Body of a jet and fog nozzle, 40 L/s, 12 bar. Distances in mm forward from the rear of its screw coupling.
- Coupling: bore 76, turning on 4.76 mm balls on a 76 circle at 42. It draws the barrel onto a gasket whose front is at 24.5.
- Vane disc: 64.05 across, pressed in from behind, from 114 to 138; pushes forward with 2 kN.
- Actuator clamp: bore 80, from 54 to 92; its M5 set screw at 73 passes on 500 N.
- Pattern sleeve: bore 84, rear at 110, slides 20 forward. A recess in its rear, 91 across and 3 deep, closes over a buffer ring (83 × 3) that stays on the barrel and cushions the sleeve's return. An 80 × 2 O-ring wipes its bore. A 6 mm screw through it at 172 ends at radius 41.
- Baffle: its back slopes at 60° to the axis; 8.4 off its seat it must leave a gap of 1,265 mm².
- The mouth ends at 207.
- Low mass; 300 a year.

Everything here is round, so the barrel is turned from 6061 and anodised; the slide, throat and lip come from one chucking.

Behind, a race for the balls leaves 3.3 mm of wall, which sees 12 MPa of hoop stress at 12 bar. The vane disc drops through a bore of 64.6, presses into 64 and stops on a shoulder at 138. A collar of 88 stops the clamp on one side and the buffer on the other. The set screw stands in a groove, which takes the actuator's thrust.

The 50 mm throat turns outward on a 20 mm radius to an edge of 59; with the baffle 8.4 off, that edge gives the 1,265 mm². From a sharp corner the water would break away and fill less of the gap. The lip goes on at 60° to guide the fog.

Between two slide lands the outside drops to 68, which clears the sleeve's screw over its whole stroke. A groove near the mouth holds one wiper.

The part in CadQuery (millimetres):

```python
"""Nozzle barrel."""

import math
import cadquery as cq

WASHER_SEAT = 24.5
NOSE_D = 76
SWIVEL_Z = 42
SWIVEL_RACE_R = 2.5
SWIVEL_SHIFT = 0.075
BODY_SEAT_D, BRACKET_FROM, BRACKET_TO, COLLAR_D, SLEEVE_FROM = 80, 54, 92, 88, 110
SET_SCREW_Z = (BRACKET_FROM + BRACKET_TO) / 2
SET_GROOVE = (BODY_SEAT_D - 2.5, SET_SCREW_Z - 2.6, SET_SCREW_Z + 2.6)  # the clamp's set screw stands in it and takes the actuator's thrust
SLIDE_D, WAIST_D, WAIST_FROM, LIP_Z = 84, 68, 146, 207
BODY_BORE, BODY_RELIEF, THROAT_D, FOG_ANGLE = 64, 64.6, 50, 60  # the vane disc drops through the relief onto its seat
SLIDE_GROOVE = (80.5, 199.5, 202.3)  # one greased wiper, which holds no pressure
FOG_SLOPE = 0.5 / math.tan(math.radians(FOG_ANGLE))  # rise of the lip's cone for each mm of diameter
THROAT_Z = LIP_Z - (SLIDE_D - 2 - THROAT_D) * FOG_SLOPE  # where the lip's cone would meet the throat
FLARE_D, FLARE_ANGLE, FLARE_R = 59, 35, 20  # the throat turns outward on a radius, which the water follows as far as the metering edge
FLARE_TO = THROAT_Z + (FLARE_D - THROAT_D) * FOG_SLOPE
FLARE_Z = FLARE_TO - (FLARE_D - THROAT_D) / 2 / math.tan(math.radians(FLARE_ANGLE))
VANES_L = 24
VANES_TO = 138
VANES_RIM = 60
STROKE = 20
POST_Z = 172
WAIST_TO = POST_Z + STROKE + 4.5  # clear of the sleeve's screw
BARREL_OUT = [(NOSE_D - 1.2, WASHER_SEAT), (NOSE_D - 0.2, WASHER_SEAT + 0.5), (NOSE_D - 0.2, BRACKET_FROM + 0.5),
              (BODY_SEAT_D - 1.1, BRACKET_FROM + 0.5), (BODY_SEAT_D - 0.1, BRACKET_FROM + 1), (BODY_SEAT_D - 0.1, BRACKET_TO), (COLLAR_D, BRACKET_TO), (COLLAR_D, SLEEVE_FROM),
              (SLIDE_D - 0.2, SLEEVE_FROM), (SLIDE_D - 0.2, LIP_Z - 0.5), (SLIDE_D - 1, LIP_Z)]
BARREL_IN = [(BODY_RELIEF + 1, WASHER_SEAT), (BODY_RELIEF, WASHER_SEAT + 1), (BODY_RELIEF, VANES_TO - VANES_L), (BODY_BORE, VANES_TO - VANES_L + 2), (BODY_BORE, VANES_TO),
             (VANES_RIM, VANES_TO), (THROAT_D, VANES_TO + 28), (THROAT_D, FLARE_Z), (FLARE_D, FLARE_TO), (SLIDE_D - 2, LIP_Z)]
WAIST = (WAIST_D, WAIST_FROM, WAIST_TO)


def groove_ring(groove, lip):
    """A square groove from its floor to the diameter lip."""
    floor, start, end = groove
    return cq.Workplane("XY", origin=(0, 0, start)).circle(lip / 2).circle(floor / 2).extrude(end - start)


barrel = (
    cq.Workplane("XZ")
    .polyline([(d / 2, z) for d, z in BARREL_OUT + BARREL_IN[::-1]])
    .close()
    .revolve(360, (0, 0, 0), (0, 1, 0))
)
barrel = (
    barrel.edges("%CIRCLE")
    .filter(lambda e: abs(e.Center().z - FLARE_Z) < 0.1)
    .fillet(FLARE_R)
)
for groove in (SET_GROOVE, WAIST, SLIDE_GROOVE):
    barrel = barrel.cut(groove_ring(groove, COLLAR_D))

swivel_race = (
    cq.Workplane("XZ")
    .moveTo(NOSE_D / 2 + SWIVEL_SHIFT, SWIVEL_Z)
    .circle(SWIVEL_RACE_R)
    .revolve(360, (0, 0, 0), (0, 1, 0))
)
result = barrel.cut(swivel_race)
```
